- Holds 18 bottle cups and feeds them all with air at 3 bar.
- Datum: centre of its top face; x along its length, z down. Angles count from x toward y, as seen from below.
- Cups: M16 stems, 16 mm long with a 6 mm bore, screwed in from below at x = ±40, ±120, ±200 and y = 0, ±80. Each carries 1.5 kg.
- A deck plate closes the top. Air enters through it at (160, 0). Its 6.6 mm holes lie at (±245, ±108), (±85, ±108), (±125, ±40) and (±245, 0).
- M10 screws come from below, 55 mm from the centre, at 60°, 120°, 240° and 300°. Two 8 mm dowels reach 11 mm down from the top, 76 mm out, at 45° and 225°.
- Skirts hang on the long sides by M6 screws at x = 0, ±200, 10 mm below the top.
- Must stay within 560 x 280 mm.
- Wet hall. Made for each plant in small lots.

Three channels along the rows of cups and one across them, under the air's entry, reach every stem. Milled into the top of a plate, they need no cross-drilling or plugs and no tooling.

A flat gasket lies in a bed 29 mm wide and 1.6 mm deep. The bed sets the squeeze of a 2 mm sheet, and the faces round it meet metal to metal. The channels are 12 mm wide and 4 mm deep. Over them nothing squeezes the gasket, so it keeps its 2 mm and leaves 2 mm under it: 24 mm². That is a little less than a cup's own bore of 28 mm², but more than the 20 mm² of the 5 mm hose that brings the air.

Below the channels 16 mm remain, the full length of a stem, and that makes the plate 20 mm thick. Its outline of 530 x 250 mm leaves room outside the gasket for the deck's blind M6 threads. 6061-T6 is light and cuts well; anodising protects it in the wet.

CAD program (build123d, mm):

```python
"""Manifold. z = 0 is its top face, and z runs down."""

import math
from collections import namedtuple
from build123d import *

def facing(way, x=0, y=0, z=0, turn=0):
    """The plane through a point that looks along "+x", "-y" and so on, turned about its normal."""
    normal = Vector(*(int(way[0] + "1") * (axis == way[1]) for axis in "xyz"))
    across = Vector(0, 1, 0) if way[1] == "x" else Vector(1, 0, 0)
    return Plane((x, y, z), across.rotate(Axis((0, 0, 0), normal), turn), normal)


def polar(radius, angle):
    return radius * math.cos(math.radians(angle)), radius * math.sin(math.radians(angle))


def circle_of(diameter, count, start=0):
    return [polar(diameter / 2, start + 360 * k / count) for k in range(count)]


def corners_of(u, v):
    return [(u, v), (-u, v), (-u, -v), (u, -v)]


def from_behind(points):
    """The same points for a plane that looks the other way."""
    return [(u, -v) for u, v in points]


Seat = namedtuple("Seat", "on d height open fit boss sealed", defaults=(0, False, 0, False))
Flat = namedtuple("Flat", "on length width height r", defaults=(10,))  # oblong cut above the plane
Slot = namedtuple("Slot", "on length width height")  # close slot with round ends, above the plane
Land = namedtuple("Land", "on circles height")  # cut above the plane, within a belt laid round circles
Groove = namedtuple("Groove", "on d width bore")  # groove or recess in a bore, above the plane
Holes = namedtuple("Holes", "on points d depth thread thread_depth sink reamed pointed", defaults=(0, 0, None, False, False))
PITCH = {4: 0.7, 5: 0.8, 6: 1, 8: 1.25, 10: 1.5, 12: 1.75, 16: 2, 20: 2.5}  # ISO 261
CLEARANCE = {4: 4.5, 5: 5.5, 6: 6.6, 8: 9, 10: 11, 12: 13.5, 16: 17.5, 20: 22}  # ISO 273
HEAD = {4: (7, 3), 5: (8.5, 4), 6: (10, 5), 8: (13, 6), 10: (16, 8), 12: (18, 10), 16: (24, 14), 20: (30, 17)}  # ISO 4762: head, socket
LEAD_IN = 0.5
LEADS = {False: (LEAD_IN, 45), True: (2.5, 30)}  # length and angle of a seat's lead-in: plain, and for an O-ring


def clear(on, points, screw, depth, sink=0):
    return Holes(on, points, CLEARANCE[screw], depth, sink=(2 * (HEAD[screw][0] // 2) + 2, sink) if sink else None)


def tapped(on, points, screw, through=0, depth=0):
    """Blind threads are two diameters deep, unless a depth is given."""
    depth = depth or 2 * screw
    return Holes(on, points, round(screw - PITCH[screw], 1), through or depth + 2 * PITCH[screw], screw, through or depth)


ADAPTER_SCREWS = [polar(55, a) for a in (60, 120, 240, 300)]
ADAPTER_DOWELS = circle_of(152, 2, 45)
GRIPPER_DOWEL = (8, 32)
DOWEL_DEPTH = 13
DECK_L = 530
DECK_W = 250
MANIFOLD_T = 20
GASKET_SQUEEZED = 1.6
CUP_PITCH = 80
CUP_STEM = 16
CUPS = [((i - 2.5) * CUP_PITCH, j * CUP_PITCH) for i in range(6) for j in (-1, 0, 1)]
DECK_SCREWS = corners_of(245, 108) + corners_of(85, 108) + corners_of(125, 40) + [(245, 0), (-245, 0)]
VALVE_X = 2 * CUP_PITCH
SKIRT_SCREWS = [(-200, 0), (0, 0), (200, 0)]
CHANNEL_W, CHANNEL_DEPTH = 12, 4
GASKET_BED = 29
SKIRT_SIDES = [facing(way, 0, side * DECK_W / 2, MANIFOLD_T / 2) for way, side in (("+y", 1), ("-y", -1))]
MANIFOLD_CUTS = dict(
    **{f"gasket_bed_{j + 1}": Flat(facing("-z", 0, j * CUP_PITCH, GASKET_SQUEEZED), 5 * CUP_PITCH + GASKET_BED, GASKET_BED, GASKET_SQUEEZED) for j in (-1, 0, 1)},
    cross_bed=Flat(facing("-z", VALVE_X, 0, GASKET_SQUEEZED), GASKET_BED, 2 * CUP_PITCH, GASKET_SQUEEZED),
    **{f"channel_{j + 1}": Flat(facing("-z", 0, j * CUP_PITCH, CHANNEL_DEPTH), 5 * CUP_PITCH + CHANNEL_W, CHANNEL_W, CHANNEL_DEPTH, CHANNEL_W / 2) for j in (-1, 0, 1)},
    cross_channel=Flat(facing("-z", VALVE_X, 0, CHANNEL_DEPTH), CHANNEL_W, 2 * CUP_PITCH + CHANNEL_W, CHANNEL_DEPTH, CHANNEL_W / 2),
    cups=tapped(facing("-z"), CUPS, CUP_STEM, through=MANIFOLD_T),
    deck_screws=tapped(facing("-z"), DECK_SCREWS, 6),
    adapter_screws=clear(facing("-z"), ADAPTER_SCREWS, 10, MANIFOLD_T),
    dowels=Holes(facing("-z"), from_behind(ADAPTER_DOWELS), GRIPPER_DOWEL[0], DOWEL_DEPTH, reamed=True),
    **{f"skirt_screws_{k}": tapped(on, SKIRT_SCREWS, 6) for k, on in enumerate(SKIRT_SIDES)})


def outline(points, on=Plane.XY):
    """A closed outline through (u, v) or (u, v, corner radius)."""
    with BuildSketch(on) as sketch:
        Polygon(*[point[:2] for point in points], align=None)
        for u, v, radius in (point for point in points if len(point) == 3):
            fillet(sketch.vertices().sort_by_distance((u, v, 0))[0], radius)
    return sketch.sketch


def belt(circles):
    """Start, middle and end of each arc of a belt laid anticlockwise round circles (u, v, radius); a negative radius is a hollow."""
    normals = []
    for (u0, v0, r0), (u1, v1, r1) in zip(circles, circles[1:] + circles[:1]):
        normals.append(math.degrees(math.atan2(v1 - v0, u1 - u0) - math.acos((r0 - r1) / math.hypot(u1 - u0, v1 - v0))))
    arcs = []
    for (u, v, r), start, end in zip(circles, normals[-1:] + normals[:-1], normals):
        sweep = (end - start) % 360 if r > 0 else -((start - end) % 360)
        arcs.append([Vector(u, v) + Vector(polar(r, start + share * sweep)) for share in (0, 0.5, 1)])
    return arcs


def wrap(circles, on=Plane.XY):
    arcs = belt(circles)
    with BuildSketch(on) as sketch:
        with BuildLine():
            for arc, following in zip(arcs, arcs[1:] + arcs[:1]):
                ThreePointArc(*arc)
                Line(arc[2], following[0])
        make_face()
    return sketch.sketch


def spin(points, on=Plane.XY, mode=Mode.ADD):
    """Revolves an outline of (radius, height) about the plane's normal."""
    revolve(outline(points, Plane(on.origin, on.x_dir, -on.y_dir)), Axis(on.origin, on.z_dir), mode=mode)


def disc(on, d, height, mode=Mode.ADD):
    with Locations(on.offset(height / 2).location):
        Cylinder(d / 2, abs(height), mode=mode)


def places(holes, lift=0):
    """Where the screws of a set of holes stand."""
    return [holes.on.location * Pos(u, v, lift) for u, v in holes.points]


def removed(cut):
    """The metal that a seat, flat, slot, land, groove or set of holes takes away."""
    with BuildPart() as tool:
        if isinstance(cut, Seat):
            length, angle = LEADS[cut.sealed]
            outer, inner, top, lead = cut.d / 2, cut.boss / 2, cut.height, length * cut.fit
            wall = [(outer, top - lead), (outer + lead * math.tan(math.radians(angle)), top)] if lead and not inner else [(outer, top)]
            spigot = [(inner - lead, top), (inner, top - lead)] if lead and inner else [(inner, top)]
            spin([(inner, 0), (outer, 0), *wall, *spigot])
        elif isinstance(cut, Flat):
            with BuildSketch():
                if min(cut.length, cut.width) > 2 * cut.r:
                    RectangleRounded(cut.length, cut.width, cut.r)
                else:
                    SlotOverall(max(cut.length, cut.width), 2 * cut.r, rotation=90 * (cut.width > cut.length))
            extrude(amount=cut.height)
        elif isinstance(cut, Slot):
            with BuildSketch():
                SlotOverall(cut.length, cut.width)
            extrude(amount=cut.height)
        elif isinstance(cut, Land):
            extrude(wrap(cut.circles), cut.height)
        elif isinstance(cut, Groove):
            disc(Plane.XY, cut.d, cut.width)
        else:
            disc(Plane.XY, cut.d, -cut.depth)
            if cut.thread:
                disc(Plane.XY, cut.thread, -cut.thread_depth)
            if cut.pointed:
                spin([(0, -cut.depth - 0.3 * cut.d), (cut.d / 2, -cut.depth), (0, -cut.depth)])
            if cut.sink:
                disc(Plane.XY, *cut.sink)
    return [place * tool.part for place in (places(cut) if isinstance(cut, Holes) else [cut.on.location])]


def machine(*cuts):
    """Cuts the faces and seats, then the holes, into the part that is being built."""
    for cut in cuts:
        if not isinstance(cut, Holes):
            add(removed(cut), mode=Mode.SUBTRACT)
    if holes := [hole for cut in cuts if isinstance(cut, Holes) for hole in removed(cut)]:
        add(holes, mode=Mode.SUBTRACT)


with BuildPart() as part:
    with BuildSketch():
        RectangleRounded(DECK_L, DECK_W, 5)
    extrude(amount=MANIFOLD_T)
    machine(*MANIFOLD_CUTS.values())

result = part.part
```
